- Inner half of a two-line rotary oil joint, between the turning body of a grapple and its head. Heights are from the top face of the body's plate.
- Plate: 25 mm thick, 90 mm centring bore, six M10 threads on a 120 mm circle.
- A housing with a 90 mm bore turns round the spindle from 122 to 238 mm. Its ports face heights 168 and 204; its seals sit at 150, 186 and 222.
- A lip seal for a 100 mm shaft runs at 90 to 102 mm.
- A cap on top, held by two M10 screws 50 mm apart, keeps the housing on.
- Below the plate, two G3/4 banjo fittings with 40 mm eyes stand side by side.
- 350 bar, 90 l/min in and up to 145 l/min back, endless turning at 17 rpm.
- 150 a year.

Seals rub on this part under 350 bar, so I turn it from heat-treated 42CrMo4, grind the running faces and hard-chrome them.

A 140 mm flange, 16 mm thick, takes the six screws. The 100 mm neck above it carries the lip seal and ends in a shoulder under the housing.

Two 20 mm galleries rise from the foot, 44 mm apart, which leaves 4 mm between the banjos' eyes. At 145 l/min the oil moves at 7.7 m/s. Each gallery ends at its own channel, 16 mm wide and 72 mm across at the bottom. The longer gallery passes behind the lower channel with 4 mm of steel between them: 35 × 10 / 4 = 88 MPa, which is fine.

The housing's seals must slide over the top end and the channel edges. Each has a 4 mm cone of about 20 degrees down to 87 mm, so that no edge cuts them.

The part in build123d (millimetres):

```python
"""Swivel spindle. z runs up its axis, and the top face of the body's plate is at z = 290."""

import math
from dataclasses import dataclass
from build123d import *

M10 = (10, 1.5, 8.5)
G12, G34 = (20.96, 1.814, 19.1), (26.44, 1.814, 24.5)  # ISO 228 G1/2 and G3/4
LEAD_IN = 1
PLAY = 0.1  # on diameter, in the plate's bore and in the housing's
TOP_Z, TOP_T = 265, 25
SWIVEL_D, SWIVEL_FOOT, SWIVEL_SHOULDER, SWIVEL_TOP = 90, 262, 412, 528
SWIVEL_FLANGE_D, SWIVEL_FLANGE_T, SWIVEL_NECK_D, SWIVEL_CIRCLE, SWIVEL_SCREWS = 140, 16, 100, 120, 6
SWIVEL_CHANNELS, CHANNEL_W, CHANNEL_D = (458, 494), 16, 72
SEAL_LEAD_D, SEAL_LEAD_L = 87, 4  # the seals ride up such a cone at the spindle's end and at each edge of its channels
GALLERY_Y, GALLERY_D, PORT_WAY = 22, 20, 14
CAP_SCREW_X = 25
FITTINGS = {G34: (16, 32, 28, 36, 15), G12: (14, 27, 22, 32, 12)}


def polar(radius, angle, centre=(0, 0)):
    return (centre[0] + radius * math.cos(math.radians(angle)), centre[1] + radius * math.sin(math.radians(angle)))


def circle_of(count, diameter, start=0):
    return [polar(diameter / 2, start + 360 * k / count) for k in range(count)]


UP, DOWN = (0, 0, 1), (0, 0, -1)
STANDING = (Align.CENTER, Align.CENTER, Align.MIN)


def turned(*profile):
    """The half section of a round piece, from (diameter, z) points."""
    return Face(Wire.make_polygon([(d / 2, 0, z) for d, z in profile]))


def ring_section(inside, outside, start, end):
    return turned((inside, start), (outside, start), (outside, end), (inside, end))


@dataclass
class Holes:
    """A pattern of like holes. kind: drilled, flat (bottomed), reamed, bored (a fit, chamfered at both ends), piloted (at its mouth only) or tapped."""

    kind: str
    places: list
    d: float
    depth: float
    way: tuple = DOWN
    thread: tuple = ()
    thread_depth: float = 0
    sink: float = 0
    point: float = 0  # the drill's angle, where a passage ends in it
    lead: tuple = ()  # diameter and depth of a 30 degree lead-in for a seal


def point_height(d, angle):
    return d / 2 / math.tan(math.radians(angle / 2))


def gallery(places, d, depth, way=DOWN, point=140):
    return Holes("drilled", places, d, depth, way, point=point)


def at_height(places, z):
    return [(x, y, z) for x, y in places]


def tapped_blind(places, thread, length, way=DOWN):
    """For a stud of that length: tapped two pitches deeper, and drilled two more."""
    return Holes("tapped", places, thread[2], round(length + 4 * thread[1]), way, thread, round(length + 2 * thread[1], 1))


def drill(patterns):
    """Cuts the patterns out of the piece that is being built."""
    for holes in patterns:
        with Locations(*(Plane(place, z_dir=holes.way) for place in holes.places)):
            Cylinder(holes.d / 2, holes.depth, align=STANDING, mode=Mode.SUBTRACT)
            if holes.thread:
                Cylinder(holes.thread[0] / 2, holes.thread_depth, align=STANDING, mode=Mode.SUBTRACT)
            if holes.point:
                with Locations((0, 0, holes.depth)):
                    Cone(holes.d / 2, 0, point_height(holes.d, holes.point), align=STANDING, mode=Mode.SUBTRACT)
            if holes.sink:
                Cone(holes.sink / 2, holes.d / 2, (holes.sink - holes.d) / 2, align=STANDING, mode=Mode.SUBTRACT)
            if holes.lead:
                with Locations((0, 0, holes.lead[1])):
                    Cone(holes.lead[0] / 2, holes.d / 2, point_height(holes.lead[0] - holes.d, 60), align=STANDING, mode=Mode.SUBTRACT)
            if holes.kind in ("bored", "piloted"):
                Cone(holes.d / 2 + LEAD_IN, holes.d / 2, LEAD_IN, align=STANDING, mode=Mode.SUBTRACT)
            if holes.kind == "bored":
                with Locations((0, 0, holes.depth - LEAD_IN)):
                    Cone(holes.d / 2, holes.d / 2 + LEAD_IN, LEAD_IN, align=STANDING, mode=Mode.SUBTRACT)


def solid_section(profile):
    return turned((0, profile[0][1]), *profile, (0, profile[-1][1]))


def groove(diameter, start, end, outside):
    """Cuts a groove of that diameter, which is open toward the diameter outside."""
    revolve(ring_section(min(diameter, outside), max(diameter, outside), start, end), Axis.Z, mode=Mode.SUBTRACT)


SWIVEL_FLANGE_Z = TOP_Z + TOP_T
SPINDLE_PROFILE = [
    (SWIVEL_D - PLAY - 2, SWIVEL_FOOT), (SWIVEL_D - PLAY, SWIVEL_FOOT + 1), (SWIVEL_D - PLAY, SWIVEL_FLANGE_Z), (SWIVEL_FLANGE_D, SWIVEL_FLANGE_Z),
    (SWIVEL_FLANGE_D, SWIVEL_FLANGE_Z + SWIVEL_FLANGE_T), (SWIVEL_NECK_D, SWIVEL_FLANGE_Z + SWIVEL_FLANGE_T), (SWIVEL_NECK_D, SWIVEL_SHOULDER - 3), (SWIVEL_NECK_D - 2, SWIVEL_SHOULDER),
    (SWIVEL_D - PLAY, SWIVEL_SHOULDER), (SWIVEL_D - PLAY, SWIVEL_TOP - SEAL_LEAD_L), (SEAL_LEAD_D, SWIVEL_TOP),
]
SPINDLE_GROOVES = [(CHANNEL_D, z - CHANNEL_W / 2, z + CHANNEL_W / 2) for z in SWIVEL_CHANNELS]
SPINDLE_LEADS = [[(SWIVEL_D - PLAY, start - SEAL_LEAD_L), (SEAL_LEAD_D, start), (SEAL_LEAD_D, end), (SWIVEL_D - PLAY, end + SEAL_LEAD_L)] for _, start, end in SPINDLE_GROOVES]
GALLERIES = [(0, side * GALLERY_Y, SWIVEL_FOOT) for side in (1, -1)]
CAP_PLACES = [(-CAP_SCREW_X, 0), (CAP_SCREW_X, 0)]
SPINDLE_HOLES = [
    tapped_blind(GALLERIES, G34, FITTINGS[G34][0], UP),
    *(gallery([foot], GALLERY_D, z + PORT_WAY / 2 - SWIVEL_FOOT, UP, 118) for foot, z in zip(GALLERIES, SWIVEL_CHANNELS)),
    *(Holes("drilled", [(0, side * CHANNEL_D / 2, z)], PORT_WAY, CHANNEL_D / 2 - GALLERY_Y, (0, -side, 0)) for side, z in zip((1, -1), SWIVEL_CHANNELS)),
    Holes("drilled", at_height(circle_of(SWIVEL_SCREWS, SWIVEL_CIRCLE), SWIVEL_FLANGE_Z), 11, SWIVEL_FLANGE_T, UP),
    tapped_blind(at_height(CAP_PLACES, SWIVEL_TOP), M10, 15),
]

with BuildPart() as spindle:
    revolve(solid_section(SPINDLE_PROFILE), Axis.Z)
    for channel, leads in zip(SPINDLE_GROOVES, SPINDLE_LEADS):
        revolve(turned(*leads), Axis.Z, mode=Mode.SUBTRACT)
        groove(*channel, SWIVEL_D)
    drill(SPINDLE_HOLES)

result = spindle.part
```
